- Guides an engraving carriage along a beam and takes its screw drive.
- Datum: lower rail axis, in the cutter's plane; x forward, y right, z up.
- Rails: 20 dia at z 0 and 90, held from the front by 9 mm ribs. Open bushes 20 x 32 x 42, four of them.
- Drive: axis z 45; nut body 28 dia, four M5 on a 38 circle, flange on the right.
- Beam: back at x 24. Its cover's legs reach back to x -6, inside faces at z -30 and 119.
- Plates: below at z -36, above at z 123; screws at x -15, y -80, -16 and 52; lower dowels at y -64 and 32.
- Motor box behind: two M5 ties at y -85 and 5, z 66.
- Home switch on the back: one M3 screw at y -84, z 45.
- End buffers: 769 apart; travel 610. Left face at y -95.
- Loads: thrust 1,000 N peak; 40 N sideways at the cutter, x 118, z -109.
- 150 a year.

The buffers fix the length at 769 - 610 = 159 mm. That puts the bush centres 117 mm apart. The cutter's 40 N, 118 mm ahead and 154 mm below the middle of the rails, then load an end pair with about 40 N and 53 N, little for such bushes.

One solid block keeps four bushes and the nut in line, so I mill it from 6061 bar. The bush seats are bored from both ends, with 5 mm of wall in front and behind. Slots 14 mm wide let the beam's ribs through.

The body is 138 mm high and passes between the cover's legs. Only a 12 mm tab behind them runs on to both plates, with the screws and dowels in its edges. The two tie screws go in from the front, their heads sunk deep, at a height between the ball screw and the upper bushes, so they clear the beam. Set screws from behind lock the bushes.

CAD program (CadQuery, mm):

```python
"""Carriage block. The brief's datum lies at x -18, y 0, z 425 here; the axes point the same way."""

import math
import cadquery as cq

PITCH = {2.5: 0.45, 3: 0.5, 4: 0.7, 5: 0.8, 6: 1, 8: 1.25}
CLEAR = {2.5: 2.9, 3: 3.4, 4: 4.5, 5: 5.5, 6: 6.6, 8: 9}
COUNTERBORE = {4: 8, 5: 9.5, 6: 11}
LEAD_IN = 0.5
SLIP = 0.03
SCREW_D = 16
NUT_D = 28
NUT_LENGTH = 42
NUT_RIM = 10
NUT_CIRCLE = 38
NUT_AT = [(NUT_CIRCLE / 2 * math.cos(math.radians(a)), NUT_CIRCLE / 2 * math.sin(math.radians(a))) for a in (45, 135, 225, 315)]
DOWEL = (5, 12)
X_RAIL_X, X_RAIL_ZS, X_RAIL_D, X_SCREW_Z, X_BUSH = -18, (425, 515), 20, 470, (20, 32, 42)
BLOCK_X, BLOCK_Y, BLOCK_Z, BLOCK_TAB = (-39, 3), (-95, 64), (401, 539), 12
RIB_WAY, X_BUSH_YS = 14, (BLOCK_Y[0], BLOCK_Y[1] - X_BUSH[2])
ARM_Z = (381, 389)
STRAP_Z = 548
BLOCK_SCREW_AT, BLOCK_DOWEL_AT = [[(BLOCK_X[0] + BLOCK_TAB / 2, y) for y in ys] for ys in ((-80, -16, 52), (-64, 32))]
MOTOR_PORT_AT = [(x, y) for x in (-172, -92) for y in (-85, 5)]
STAY_AT = [(y, 491) for _, y in MOTOR_PORT_AT[:2]]
STAY_HEAD_X = -25
X_SENSOR_AT = (-84, 470)


def slab(xs, ys, zs):
    """A block between three pairs of limits."""
    size = [abs(b - a) for a, b in (xs, ys, zs)]
    return cq.Workplane("XY", origin=(min(xs), min(ys), min(zs))).box(*size, centered=False)


def turned(section):
    """A half section of (diameter, z) points, revolved about z."""
    return cq.Workplane("XZ").polyline([(d / 2, z) for d, z in section]).close().revolve(360, (0, 0, 0), (0, 1, 0)).val()


def blind(d, depth, pilot=0, further=0, lead=0):
    """A hole that ends in the drill's point; a tapped one has its pilot drilled further."""
    mouth = [(d + 2 * lead, 0), (d, -lead)] if lead else [(d, 0)]
    step = [(pilot, -depth), (pilot, -depth - further)] if pilot else []
    return turned([(0, 0), *mouth, (d, -depth), *step, (0, -depth - further - (pilot or d) / 2 / math.tan(math.radians(70)))])


def tapped(d, depth):
    return blind(d, depth, round(d - PITCH[d], 2), 2 * PITCH[d])


def dowel_hole(tight=-SLIP, d=DOWEL[0]):
    return blind(d - tight, DOWEL[1] / 2 + 2, lead=0.3)


tab = BLOCK_X[0] + BLOCK_TAB
left = cq.Workplane("XZ", origin=(0, BLOCK_Y[0], 0))
right = cq.Workplane("ZX", origin=(0, BLOCK_Y[1], 0))
bottom = cq.Workplane("YX", origin=(0, 0, ARM_Z[1]))
top = cq.Workplane("XY", origin=(0, 0, STRAP_Z))
back = cq.Workplane("ZY", origin=(BLOCK_X[0], 0, 0))
front = cq.Workplane("YZ", origin=(BLOCK_X[1], 0, 0))

block = slab(BLOCK_X, BLOCK_Y, BLOCK_Z).union(slab((BLOCK_X[0], tab), BLOCK_Y, (ARM_Z[1], STRAP_Z)))

# rail bushes and the ways between them, and the screw's way
block = (
    block.copyWorkplane(left)
    .pushPoints([(X_RAIL_X, z) for z in X_RAIL_ZS])
    .hole(X_RAIL_D + 4)
    .copyWorkplane(left)
    .pushPoints([(X_RAIL_X, X_SCREW_Z)])
    .hole(SCREW_D + 8)
    .copyWorkplane(left)
    .pushPoints([(X_RAIL_X, z) for z in X_RAIL_ZS])
    .cskHole(X_BUSH[1], X_BUSH[1] + 2 * LEAD_IN, 90, X_BUSH[2])
    .copyWorkplane(right)
    .pushPoints([(z, X_RAIL_X) for z in X_RAIL_ZS])
    .cskHole(X_BUSH[1], X_BUSH[1] + 2 * LEAD_IN, 90, X_BUSH[2])
)
for z in X_RAIL_ZS:
    block = block.cut(slab((X_RAIL_X, BLOCK_X[1]), BLOCK_Y, (z - RIB_WAY / 2, z + RIB_WAY / 2)))
block = (
    block.copyWorkplane(back)
    .pushPoints([(z, y + X_BUSH[2] / 2) for y in X_BUSH_YS for z in X_RAIL_ZS])
    .hole(5, X_RAIL_X - BLOCK_X[0])
)

# nut
block = (
    block.copyWorkplane(right)
    .pushPoints([(X_SCREW_Z, X_RAIL_X)])
    .cskHole(NUT_D + 0.04, NUT_D + 0.04 + 2 * LEAD_IN, 90, NUT_LENGTH - NUT_RIM + 2)
    .copyWorkplane(right)
    .pushPoints([(X_SCREW_Z + z, X_RAIL_X + x) for x, z in NUT_AT])
    .cutEach(lambda loc: tapped(5, 12).moved(loc), True)
)

# arm, strap, sensor and stays
block = (
    block.copyWorkplane(bottom)
    .pushPoints([(y, x) for x, y in BLOCK_SCREW_AT])
    .cutEach(lambda loc: tapped(5, 14).moved(loc), True)
    .copyWorkplane(bottom)
    .pushPoints([(y, x) for x, y in BLOCK_DOWEL_AT])
    .cutEach(lambda loc: dowel_hole().moved(loc), True)
    .copyWorkplane(top)
    .pushPoints(BLOCK_SCREW_AT)
    .cutEach(lambda loc: tapped(4, 10).moved(loc), True)
    .copyWorkplane(back)
    .pushPoints([(X_SENSOR_AT[1], X_SENSOR_AT[0])])
    .cutEach(lambda loc: tapped(3, 7).moved(loc), True)
    .copyWorkplane(front)
    .pushPoints(STAY_AT)
    .cboreHole(CLEAR[5], COUNTERBORE[5], BLOCK_X[1] - STAY_HEAD_X)
)

result = block
```
